A plug-in battery for a small quadcopter needs a tray for its cell, charger and sockets, closed by a lid 1 mm thick. Take the middle of the lower front edge as datum, y aft and z up. The bay is 28.2 mm wide and allows 10.9 mm of height, lid included; two rails at x ±13.1 carry the battery. The cell is 25 x 42 x 8 mm and may swell by a tenth. The power socket, 12 x 5.2 mm and 6 deep with flanges 14.6 mm wide, faces forward. Above it lies a charge board 0.8 mm thick, with a micro-USB port in the side toward −x, at y 6.8. Two tapping screws 1.4 x 5 hold the lid, one at x 9.6, y 7.6 through the charge board and one at x 0, y 58.7; their heads seat at z 7.95. A sprung bolt, pressed toward −x with 2.5 to 4.2 N, stands at x −7.8 to −3.0 behind y 49.2, up to z −3.3, and must hold the battery in; toward the tail its nose is ramped at 20°, back to x −5.3, and it can give way by 3 mm; 6.1 mm below the tray is free there. A fingernail pulls it out at the tail, y 62, where a sill rises to z −3.1, with a notch 18 mm wide and 4.5 mm deep in its middle for the nail and for what hangs lower. 200,000 a year.

One ABS moulding, open at the top, takes everything from above. It is 28 mm wide, 0.1 mm less than the bay on each side, with 0.95 mm walls and floor. The inside is 8.85 mm deep, so the cell has its tenth to swell before it meets the lid.

Two low ribs fix the cell lengthwise. The socket's flanges stand between the front wall and two more ribs, which take the push and pull of plugging. The charge board rests on those ribs, a third one and a screw boss. The notches for both sockets are open at the rim and lean 3°, so the mould needs no slides.

Below, a catch 1.8 mm wide reaches 5.7 mm down and overlaps the bolt by 2.4 mm. Its front is ramped at 20° to match the bolt's own ramp, and the two together push the bolt 2 mm aside on the way in; its square back then stands 0.15 mm ahead of the bolt. A lip 2.8 mm deep under the tail end takes the fingernail, and the lower front edge is bevelled for entry.

The model, in build123d:

```python
"""Battery case, in the product's coordinates: the brief's datum lies at (0, -2.8, 21.3)."""

import math
from build123d import *

WALL = 1.0
DRAFT = 1.0
TALL_DRAFT = 0.6  # deep walls, bosses and ribs
SHUT_OFF = 3.0  # seams, notches and stops lean so far where the halves of a mould shut on each other
LIGHT_WALL = 0.95
DEEP_WALL = 1.2
COVE = 0.5
RIB = 1.0
SLIP = 0.15  # seats of what is slipped in or glued
SMALL_PILOT = 1.1
SMALL_BOSS = 3.0
LID_SCREW_L = 5
ROOT_TOP = 12.0
REAR_Z = 6.0
FLOOR_Z = 20.0
SKIRT_Z = REAR_Z + ROOT_TOP + 0.2
DECK_Z = FLOOR_Z + DEEP_WALL
BAY_PLAY = 0.1  # on each side of the battery
BATTERY_W, BATTERY_Y, BATTERY_Z, BATTERY_NOSE = 28.0, (-2.8, 59.6), (DECK_Z + BAY_PLAY, DECK_Z + BAY_PLAY + 10.8), 0.5
CELL, CELL_Y = (25.0, 42.0, 8.0), 10.2  # pouch cell 802540, with room to swell by a tenth
LID_SCREWS = [(9.6, 4.8), (0, 55.9)]
PLUG = (12.0, 4.0, 7.0)
PLUG_FLANGE = (14.6, 1.3)
RECEPTACLE = (6.0, 5.2)
RAIL_X = 13.1
LOCK_SIZE = ((-11.8, 8.2), (46.4, 57.7))
BOLT_RAMP = 20
CATCH_X, CATCH_L, CATCH_Z = (-7.6, -5.8), 7.0, 15.6
CHARGE_T = 0.8
USB_Y = 4.0
USB_PORT_W = 8.4


def outline(points, inset=0.0):
    """A sketch through corners (u, v) or (u, v, radius), moved inward by inset."""
    turn = math.copysign(1, sum(a[0] * b[1] - b[0] * a[1] for a, b in zip(points, points[1:] + points[:1])))
    points = points if turn > 0 else points[::-1]
    corners = []
    for before, at, after in zip(points[-1:] + points[:-1], points, points[1:] + points[:1]):
        come, go = (Vector(*at[:2]) - Vector(*before[:2])).normalized(), (Vector(*after[:2]) - Vector(*at[:2])).normalized()
        place = Vector(*at[:2]) + Vector(-come.Y - go.Y, come.X + go.X) * (inset / (1 + come.dot(go)))
        corners.append((place, max(at[2] - math.copysign(1, come.cross(go).Z) * inset, 0.4) if len(at) > 2 else 0))
    with BuildSketch() as sketch:
        Polygon(*[place for place, _ in corners], align=None)
        for place, radius in corners:
            if radius:
                fillet(sketch.vertices().sort_by_distance(place)[0], radius)
    return sketch.sketch


def both(half):
    """A half outline and its mirror image in x = 0."""
    return half + [(-p[0], *p[1:]) for p in half[::-1]]


def disc(d, *places):
    with BuildSketch() as sketch:
        with Locations(*[tuple(p[:2]) for p in places or [(0, 0)]]):
            Circle(d / 2)
    return sketch.sketch


def oblong(width, length, *places, radius=0.0, angle=0.0):
    with BuildSketch() as sketch:
        with Locations(*[tuple(p[:2]) for p in places or [(0, 0)]]):
            if radius * 2 >= min(width, length):
                SlotOverall(max(width, length), min(width, length), rotation=angle + 90 * (length > width))
            elif radius:
                RectangleRounded(width, length, radius, rotation=angle)
            else:
                Rectangle(width, length, rotation=angle)
    return sketch.sketch


def draw(sketch, start, end, draft=0.0, mode=Mode.ADD, on=Plane.XY):
    """Extrudes a sketch between two levels along a plane's normal; it narrows toward the end by its draft."""
    way, height = math.copysign(1, end - start), abs(end - start)
    with BuildPart() as feature:
        for face in sketch.faces():
            rim = face.edges()
            if draft and len(rim) == 1:  # a round boss or hole is a true cone
                with Locations(Plane(on.offset(start).from_local_coords(rim[0].arc_center), z_dir=on.z_dir * way)):
                    Cone(rim[0].radius, rim[0].radius - height * math.tan(math.radians(draft)), height, align=(Align.CENTER, Align.CENTER, Align.MIN))
            else:
                extrude(on.offset(start) * (face if face.normal_at().Z * way > 0 else -face), amount=height, taper=draft)
    return add(feature.part, mode=mode)


def cut(sketch, start, end, draft=0.0, on=Plane.XY):
    return draw(sketch, start, end, draft, Mode.SUBTRACT, on)


def lean(height):
    """How far a shut-off edge runs sideways over a height."""
    return height * math.tan(math.radians(SHUT_OFF))


def creases(solid, where, hollow=True):
    """The sharp hollow edges of a solid, or else its proud ones, whose middles lie where asked."""
    faces = {}
    for face in solid.faces():
        for edge in face.edges():
            faces.setdefault(edge, []).append(face)
    found = []
    for edge in (edge for edge in faces if len(faces[edge]) == 2 and where(edge @ 0.5)):
        one, other = [face.normal_at(edge @ 0.5) for face in faces[edge]]
        if one.get_angle(other) > 25 and solid.is_inside(edge @ 0.5 + (one - other).normalized() * 0.05) == hollow:
            found.append(edge)
    return found


def rounded(room, where):
    """The room within a shell, with its corners rounded where asked."""
    return room.solid().fillet(COVE, creases(room, where, hollow=False))


def pair(x, y):
    return [(x, y), (-x, y)]


FORWARD = Plane.XZ  # sketches in (x, z); levels are -y
ACROSS = Plane.YZ  # sketches in (y, z); levels are x
CASE_RIM_Z, CASE_FLOOR_Z = BATTERY_Z[1] - WALL, BATTERY_Z[0] + LIGHT_WALL
CHARGE_Z = CASE_FLOOR_Z + RECEPTACLE[1]
LID_SEAT_Z = CHARGE_Z + CHARGE_T + WALL
RECEPTACLE_FLANGE_Y = BATTERY_Y[0] + LIGHT_WALL + 0.15 + PLUG_FLANGE[1] / 2


def battery_plan(inset=0.0):
    return outline(both([(BATTERY_W / 2, BATTERY_Y[0], 1.8), (BATTERY_W / 2, BATTERY_Y[1], 1.2)]), inset)


def rim_notch(middle, width, bottom):
    half, top = width / 2, CASE_RIM_Z + 1
    return outline([(middle - half, bottom), (middle + half, bottom), (middle + half + lean(top - bottom), top), (middle - half - lean(top - bottom), top)])


def socket_notch():
    return rim_notch(0, PLUG[0] + SLIP, CASE_FLOOR_Z)


def usb_notch():
    return rim_notch(USB_Y, USB_PORT_W, CHARGE_Z + CHARGE_T - 0.4)


front, back = BATTERY_Y
(far, near), catch_y = CATCH_X, LOCK_SIZE[1][0] - 0.15
with BuildPart() as case:
    draw(battery_plan(), CASE_RIM_Z, BATTERY_Z[0], TALL_DRAFT)
    room = draw(battery_plan(LIGHT_WALL), CASE_RIM_Z, CASE_FLOOR_Z, TALL_DRAFT, Mode.PRIVATE)
    add(rounded(room, lambda at: at.Z < CASE_FLOOR_Z + 0.01), mode=Mode.SUBTRACT)
    cut(oblong(PLUG_FLANGE[0] + 0.4, PLUG_FLANGE[1] + 0.1, (0, RECEPTACLE_FLANGE_Y)), CASE_FLOOR_Z, CASE_FLOOR_Z + COVE)
    cut(outline([(front, BATTERY_Z[0]), (front + 2 * BATTERY_NOSE, BATTERY_Z[0]), (front, BATTERY_Z[0] + BATTERY_NOSE + 0.1)]), -20, 20, on=ACROSS)
    draw(oblong(2 * RAIL_X - 3, WALL, (0, back - 0.65)), BATTERY_Z[0], SKIRT_Z + 0.3, TALL_DRAFT)  # a fingernail pulls on this lip
    tip = catch_y - CATCH_L
    draw(outline([(far, catch_y), (far, tip), (far + 1.1, tip), (near, tip + (near - far - 1.1) / math.tan(math.radians(BOLT_RAMP))), (near, catch_y)]), BATTERY_Z[0], CATCH_Z, TALL_DRAFT)
    draw(oblong(BATTERY_W / 2, RIB, (0, CELL_Y - 0.15 - RIB / 2), (0, CELL_Y + CELL[1] + 0.15 + RIB / 2)), CASE_FLOOR_Z, BATTERY_Z[0] + 2.5)
    # The socket's flanges lie between the front wall and two ribs; the charge board rests on these, on a third rib and on the boss
    draw(oblong(3.6, RIB + 0.2, *pair(PLUG[0] / 2 + 1.95, RECEPTACLE_FLANGE_Y + (PLUG_FLANGE[1] + RIB) / 2 + 0.15)), CASE_FLOOR_Z, CHARGE_Z, TALL_DRAFT)
    draw(oblong(2.6, RIB + 0.1, (LIGHT_WALL + 0.9 - BATTERY_W / 2, USB_Y + USB_PORT_W / 2 + 0.7)), CASE_FLOOR_Z, CHARGE_Z, TALL_DRAFT)
    for at, top in zip(LID_SCREWS, (CHARGE_Z, LID_SEAT_Z - WALL)):
        draw(disc(SMALL_BOSS + 0.2, at), CASE_FLOOR_Z, top, DRAFT)
        cut(disc(SMALL_PILOT, at), top, LID_SEAT_Z - LID_SCREW_L - 0.7, TALL_DRAFT)
    cut(socket_notch(), -front - LIGHT_WALL - 0.12, -front + 1, on=FORWARD)
    cut(usb_notch(), -BATTERY_W / 2 - 1, 1.5 - BATTERY_W / 2, on=ACROSS)

result = case.part
```
